- Covers the fixed handle of a rivet tool and gives the four fingers a hold.
- Datum: nose axis at the frame's underside; x toward the handle's end, z up.
- Handle: a steel channel open upward, 20 mm wide at x 126 and 17.8 mm at its end, x 230. Its underside rises from z 0 at x 100 to z 1.5 at its end. Its rims fall from z 14.9 to 13.7, with 0.5 mm barbs at x 214 to 219.
- Wrench to be stowed: flat tail 12 mm wide and 1.5 mm thick, slightly tapered at its end. The tail is cranked 3.2 mm above the wrench's eye and ends 68 mm from the eye's centre. It must pull out by hand.
- Lock loop: 1.6 mm wire, hinged at x 226, z 26.3. Its two ends enter from the sides; its neck is 11.9 mm clear inside.
- The other grip comes down to about z 41; at least 10 mm must stay free for fingers.
- Hand force 360 N; about 3.5 N on the loop.
- Sweat, oil and damp; 100,000 a year.

One soft moulding can be handle cover, wrench holder and loop hinge, which saves separate fittings. It is injection moulded in TPE, drafted from its middle plane. One side core forms both the handle's socket and the wrench pocket.

The socket is 0.3 mm tighter than the steel on each side, and a ledge catches behind the barbs, so the sleeve stays on.

Outside it is 23.5 mm wide, with rounded edges and four finger hollows 20 mm apart. A guard in front of them stops the hand from sliding forward.

The wrench pocket has a slanted mouth and is 46 mm deep at its roof and 49 mm at its floor; its 0.5° draft pinches the tail as it goes in. It lies above the channel's rims, so the grip's top rises to about z 24 there and leaves about 17 mm to the other grip.

A 9 mm thick lug with a 3.5 mm hole carries the loop. Its top, at z 30, still leaves 12 mm for fingers.

The model, in FreeCAD:

```python
"""Fixed grip."""

import math

import FreeCAD as App
import Part
from FreeCAD import Vector

FRAME_T, FRAME_W, FRAME_BEND = 2.28, 26, 2  # thickness, width and inside radius
FRAME_END = 230
FRONT_X, FRONT_R = -15.5, 7  # where the channel's outline begins, far outside the grip, and its corner radius there in plan
FRAME_BACK = [(-30, 0, 0), (100, 0, 500), (240, 1.6, 0)]
FRAME_PLAN = [(FRONT_X, FRAME_W / 2, FRONT_R), (86, FRAME_W / 2, 60), (126, 10, 60), (240, 8.8, 0)]
FRAME_RIM = [(120, 14.9, 50), (FRAME_END, 13.7, 0)]
FIXED_GRIP_W = 23.5
DRAFT = 1.5
GRIP_FIT = 0.3  # the sleeves are so much tighter than the steel on each side
BARB_X, BARB_L, BARB_H = 214, 5, 0.5  # on the rims of both handles, to keep the sleeves on
FINGER_EDGE = 3.5
INNER_EDGE = 1.4
FIXED_MOUTH = [(127.5, -1.5), (132.5, 17)]
WAVE_X, WAVE_PITCH, WAVES, WAVE_TROUGH, WAVE_CREST = 165, 20, 4, (0, 8), (-4.2, 14)  # trough and crest: z, radius
FIXED_TOP = [(120, 16.5, 0), (179, 18.2, 0), (183, 24.3, 0), (231, 23.7, 3), (242, 12, 0)]
FIXED_BELLY = [(120, -1.5, 0), (158, -2, 8)]
FIXED_REAR = [(236.8, -5.5, 4.2), (231.5, 30, 0)]
GUARD = [(142.5, 1, 0), (156, -8, 2), (169, 1, 0)]
LUG_X, LUG_Z, LUG_R, LUG_W, EYE_Z, EYE_D = 226, 24, 6, 9, 26.3, 3.5
POCKET_X, POCKET_L, POCKET_W, POCKET_H, POCKET_DRAFT = 178, 50, 12, 4.6, 0.5  # its draft pinches the wrench's end on all four sides
WRENCH_T = 1.52
WRENCH_Z = 18
CRANK_RISE = 3.2

XY = App.Placement()
XZ = App.Placement(Vector(0, 0, 0), App.Rotation(Vector(1, 0, 0), 90))  # its normal points to -y
YZ = App.Placement(Vector(0, 0, 0), App.Rotation(Vector(1, 1, 1), 120))


def along(line, x):
    """The second coordinate of an outline or a plan at x, on one of its straights."""
    (x0, v0, _), (x1, v1, _) = next(pair for pair in zip(line, line[1:]) if pair[0][0] <= x < pair[1][0])
    return v0 + (v1 - v0) * (x - x0) / (x1 - x0)


def barbed(rim):
    """A rim with a barb on its last straight."""
    foot = along(rim, BARB_X)
    return [*rim[:-1], (BARB_X, foot, 0), (BARB_X, foot + BARB_H, 0), (BARB_X + BARB_L, along(rim, BARB_X + BARB_L), 0), rim[-1]]


POCKET_TOP = WRENCH_Z + CRANK_RISE + WRENCH_T + 0.15


def both_sides(plan):
    return [(x, side * y, r) for side in (1, -1) for x, y, r in plan[::side]]


def neighbours(corners):
    """Each corner between the one before and the one after it."""
    return zip(corners[-1:] + corners[:-1], corners, corners[1:] + corners[:1])


def rounded(corners, plane):
    """The start, middle, end and centre of the arc at each corner (u, v, radius)."""
    arcs = []
    for before, (u, v, r), after in neighbours(corners):
        corner = Vector(u, v, 0)
        a = (Vector(*before[:2], 0) - corner).normalize()
        b = (Vector(*after[:2], 0) - corner).normalize()
        half = a.getAngle(b) / 2
        inward = (a + b).normalize()
        reach, depth = r / math.tan(half), r / math.sin(half)
        arc = (corner + a * reach, corner + inward * (depth - r), corner + b * reach, corner + inward * depth)
        arcs.append([plane.multVec(p) for p in arc])
    return arcs


def inset(corners, distance):
    """Counter-clockwise corners with every side moved inwards."""
    moved = []
    for (u0, v0, _), (u, v, r), (u1, v1, _) in neighbours(corners):
        a = Vector(u - u0, v - v0, 0).normalize()
        b = Vector(u1 - u, v1 - v, 0).normalize()
        k = distance / (1 + a.dot(b))
        radius = r - math.copysign(distance, a.cross(b).z) if r else 0
        moved.append((u - (a.y + b.y) * k, v + (a.x + b.x) * k, radius))
    return moved


def outline(corners, plane):
    """A closed wire from corners (u, v, radius)."""
    arcs = rounded(corners, plane)
    edges = []
    for (_, _, r), (start, middle, end, _), following in zip(corners, arcs, arcs[1:] + arcs[:1]):
        if r:
            edges.append(Part.Arc(start, middle, end).toShape())
        edges.append(Part.makeLine(end, following[0]))
    return Part.Wire(edges)


def prism(corners, plane, depth):
    """A straight solid that reaches equally far to both sides of its plane."""
    normal = plane.Rotation.multVec(Vector(0, 0, 1))
    face = Part.Face(outline(corners, plane))
    face.translate(normal * -depth)
    return face.extrude(normal * (2 * depth))


def closed(line, z):
    """An open outline, closed along the level z."""
    return [(*line[0][:2], 0), *line[1:], (line[-1][0], z, 0), (line[0][0], z, 0)]


def channel(gap=0):
    """The solid that the outer skin of the frame wraps, inset all round."""
    far = 45
    (front, half, front_r), *sides = FRAME_PLAN
    edge = [(front + gap, half - gap, front_r - gap), *((x, y - gap, r) for x, y, r in sides)]
    hull = prism(closed([(x, z + gap, r) for x, z, r in FRAME_BACK], far), XZ, FRAME_W)
    hull = hull.common(prism(both_sides(edge), XY, 80))
    lengthwise = [
        e
        for e in hull.Edges
        if abs(e.CenterOfMass.z - far) > 1 and abs(e.tangentAt(sum(e.ParameterRange) / 2).x) > 0.9
    ]
    return hull.makeFillet(FRAME_BEND + FRAME_T - gap, lengthwise)


def cone_face(start, end, centre, far_start):
    """The drafted face of a rounded corner."""
    a, b = start - centre, end - centre
    return Part.makeLine(start, far_start).revolve(centre, a.cross(b), math.degrees(a.getAngle(b)))


def drafted(corners, plane, depth, draft):
    """A solid that narrows along the normal of its plane; its corners run counter-clockwise."""
    small = inset(corners, depth * math.tan(math.radians(draft)))
    side = plane.multiply(App.Placement(Vector(0, 0, depth), App.Rotation()))
    near, far = rounded(corners, plane), rounded(small, side)

    faces = [Part.Face(outline(corners, plane)), Part.Face(outline(small, side))]
    for i in range(len(corners)):
        start, _, end, centre = near[i - 1]
        far_start, _, far_end, _ = far[i - 1]
        faces.append(Part.Face(Part.makePolygon([end, near[i][0], far[i][0], far_end, end])))
        if corners[i - 1][2]:
            faces.append(cone_face(start, end, centre, far_start))
    return Part.Solid(Part.Shell(faces))


def pad(corners, width, edge=0):
    """A moulded slab, drafted from the middle plane, with its edges rounded; its corners run counter-clockwise."""
    slab = drafted(corners, XZ, width / 2, DRAFT)
    if edge:
        side = min(slab.Faces, key=lambda f: f.CenterOfMass.y)
        slab = slab.makeFillet(edge, side.Edges)
    return slab.fuse(slab.mirror(Vector(0, 0, 0), Vector(0, 1, 0)))


def peak(corners, width):
    """A four-sided stop for finger or thumb."""
    foot, tip = corners[0][1], corners[1][1]
    gable = [(-width / 2, foot, 0), (0, tip + (tip - foot) / 8, 3), (width / 2, foot, 0)]
    return pad(corners, width).common(prism(gable, YZ, FRAME_END))


def behind_mouth(mouth):
    """All the room behind the slanted open end of a grip."""
    (x0, z0), (x1, z1) = mouth
    room = Part.makeBox(2 * FRAME_END, 2 * FRAME_END, FRAME_END, Vector(-FRAME_END, -FRAME_END, 0))
    room.Placement = App.Placement(Vector(x0, 0, z0), App.Rotation(Vector(0, 0, 1), Vector(z1 - z0, 0, x0 - x1)))
    return room


def socket():
    """The room in a grip for its steel handle, with a ledge that the barbs catch behind."""
    rim = [(x, z - GRIP_FIT, r) for x, z, r in barbed(FRAME_RIM)]
    return channel(GRIP_FIT).common(prism(closed(rim, -5), XZ, FRAME_W))


def pocket():
    """The room in the fixed grip that pinches the wrench."""
    half, bottom = POCKET_W / 2, POCKET_TOP - POCKET_H
    bevel = POCKET_H - WRENCH_T - 0.2
    corners = [
        (-half, POCKET_TOP, 0),
        (-half, bottom + bevel, 0),
        (-half + bevel, bottom, 0),
        (half - bevel, bottom, 0),
        (half, bottom + bevel, 0),
        (half, POCKET_TOP, 0),
    ]
    return drafted(corners, App.Placement(Vector(POCKET_X, 0, 0), YZ.Rotation), POCKET_L, POCKET_DRAFT)


def lug():
    """The drafted round lug for the eye."""
    rim = LUG_R - LUG_W / 2 * math.tan(math.radians(DRAFT))
    profile = [(0, -LUG_W / 2), (rim, -LUG_W / 2), (LUG_R, 0), (rim, LUG_W / 2), (0, LUG_W / 2), (0, -LUG_W / 2)]
    # drawn downwards, so that the seam is buried in the grip
    section = Part.Face(Part.makePolygon([Vector(LUG_X, y, LUG_Z - r) for r, y in profile]))
    return section.revolve(Vector(LUG_X, 0, LUG_Z), Vector(0, 1, 0), 360)


def fixed_grip_body():
    waves = [(WAVE_X + k * WAVE_PITCH / 2, *(WAVE_CREST if k % 2 else WAVE_TROUGH)) for k in range(2 * WAVES - 1)]
    side = [*FIXED_BELLY, *waves, *FIXED_REAR, (FIXED_BELLY[0][0], FIXED_REAR[-1][1], 0)]
    eye = Part.makeCylinder(EYE_D / 2, 2 * FIXED_GRIP_W, Vector(LUG_X, -FIXED_GRIP_W, EYE_Z), Vector(0, 1, 0))
    return (
        pad(side, FIXED_GRIP_W, FINGER_EDGE)
        .common(pad(closed(FIXED_TOP, -15)[::-1], FIXED_GRIP_W, INNER_EDGE))
        .fuse(peak(GUARD, FIXED_GRIP_W - 2))
        .fuse(lug())
        .common(behind_mouth(FIXED_MOUTH))
        .cut(eye)
    )


result = fixed_grip_body().cut(socket()).cut(pocket()).removeSplitter()
Part.show(result)
```
